- Job: house the single gear stage of a laboratory pump drive, carry the front output bearing and keep grease in.
- Datum: output axis, z = 0 at the front face, y up.
- Bearing 15 x 28 x 7 at z 9 to 16. Lip seal 15 x 24 x 5 at z 3.5 to 8.5.
- A plastic pilot just under 24 across enters 3 mm from the front and must be centred.
- Wheel 73.6 over its teeth, z 18 to 31. Pinion 16 over its teeth, z 17 to 29, 43.2 above the axis.
- The motor plate lies at z 32: M4 screws at (±37, -36) and (±37, 46), two 4 mm dowels at (±37, 33).
- In front is a 2 mm sheet with the same M4 pattern, and four more M4 at (±24, ±24).
- Room: 110 wide, 49 below the axis. M5 screw heads stand 5 mm high on its floor, the nearest at x = ±46, z 14.
- Load: 3.1 N m peak, 86 N at the teeth.
- 600 a year.

Bearing, seal and pilot must share one axis, and the dowels set the gear centres. I mill the case from 6061-T6 and cut gear room, bearing seat, the 24 mm bore of seal and pilot, and dowel holes in one set-up, from the gear side. A die casting would need the same machining, and 600 a year hardly repays its die.

The block is 90 x 102 x 32. Its underside, 44 below the axis, is level with the tops of the M5 heads, 8.5 across; only its corners, rounded to 8, clear them, by about 1.3 mm. Its room is two overlapping circles of 78 and 20, which leaves about 2 mm round both gears and walls of 4.8 to 6 mm.

One 24 mm bore takes the pilot in front and the seal behind it. The bearing seat, 27.99 across and 7 deep, opens from the gear side, so its shoulder holds the bearing against forward push.

All threads are blind. The (±24, ±24) holes lie in front of the gear room, so they stop at 13.5 mm and leave about 1.8 mm under the drill's point. Grease cannot leak along the screws.

The model, in CadQuery:

```python
"""Gear case."""

import math
import cadquery as cq

PRESS = 0.02
LEAD_IN = 0.5
OUTPUT_BEARING = (15, 28, 7)
MOUNT_SCREW_AT = [(x, y) for y in (-24, 24) for x in (-24, 24)]  # the four further screws through the front sheet
MODULE, PINION_TEETH, WHEEL_TEETH = 0.8, 18, 90
MOTOR_Y = MODULE * (PINION_TEETH + WHEEL_TEETH) / 2
CASE_W, CASE_DOWN, CASE_UP, CASE_T, CASE_FLOOR, CASE_R = 90, 44, 58, 32, 16, 8
WHEEL_ROOM, PINION_ROOM = 78, 20
CASE_SCREW_AT = [(x, y) for y in (-36, 46) for x in (-37, 37)]
CASE_DOWEL_AT = [(-37, 33), (37, 33)]
SEAL = (15, 24, 5)


def slope(height, angle):
    return abs(height) * math.tan(math.radians(angle))


def drilled(d, z0, z1, at):
    """Blind holes from z0 to z1, with the drill's point beyond."""
    tip = z1 + math.copysign(slope(d / 2, 20), z1 - z0)
    hole = (
        cq.Workplane("XZ")
        .polyline([(0, z0), (d / 2, z0), (d / 2, z1), (0, tip)])
        .close()
        .revolve(360, (0, 0), (0, 1))
        .val()
    )
    return cq.Workplane("XY").pushPoints(at).eachpoint(lambda loc: hole.moved(loc))


TAP_M4, DOWEL_DEPTH = 13.5, 9  # drilled depths


def gear_room():
    return (
        cq.Workplane("XY", origin=(0, 0, CASE_FLOOR))
        .circle(WHEEL_ROOM / 2)
        .extrude(CASE_T)
        .union(
            cq.Workplane("XY", origin=(0, MOTOR_Y, CASE_FLOOR))
            .circle(PINION_ROOM / 2)
            .extrude(CASE_T)
        )
        .edges("|Z")
        .filter(lambda e: abs(e.Center().x) > 1 and WHEEL_ROOM / 4 < e.Center().y < MOTOR_Y - 1)
        .fillet(3)
    )


_, outside, width = OUTPUT_BEARING
bearing_r = (outside - PRESS / 2) / 2
seal_r = SEAL[1] / 2

# seats of the output bearing and its seal, each with a lead-in
output_bore = (
    cq.Workplane("XZ")
    .polyline([
        (0, 0),
        (seal_r + LEAD_IN, 0),
        (seal_r, LEAD_IN),
        (seal_r, CASE_FLOOR - width),
        (bearing_r, CASE_FLOOR - width),
        (bearing_r, CASE_FLOOR - LEAD_IN),
        (bearing_r + LEAD_IN, CASE_FLOOR),
        (0, CASE_FLOOR),
    ])
    .close()
    .revolve(360, (0, 0), (0, 1))
)

result = (
    cq.Workplane("XY")
    .box(CASE_W, CASE_DOWN + CASE_UP, CASE_T, centered=(True, False, False))
    .translate((0, -CASE_DOWN, 0))
    .edges("|Z")
    .fillet(CASE_R)
    .cut(gear_room())
    .cut(output_bore)
    .cut(drilled(4, 0, TAP_M4, CASE_SCREW_AT + MOUNT_SCREW_AT))
    .cut(drilled(4, CASE_T, CASE_T - TAP_M4, CASE_SCREW_AT))
    .cut(drilled(4 - PRESS, CASE_T, CASE_T - DOWEL_DEPTH, CASE_DOWEL_AT))
)
```
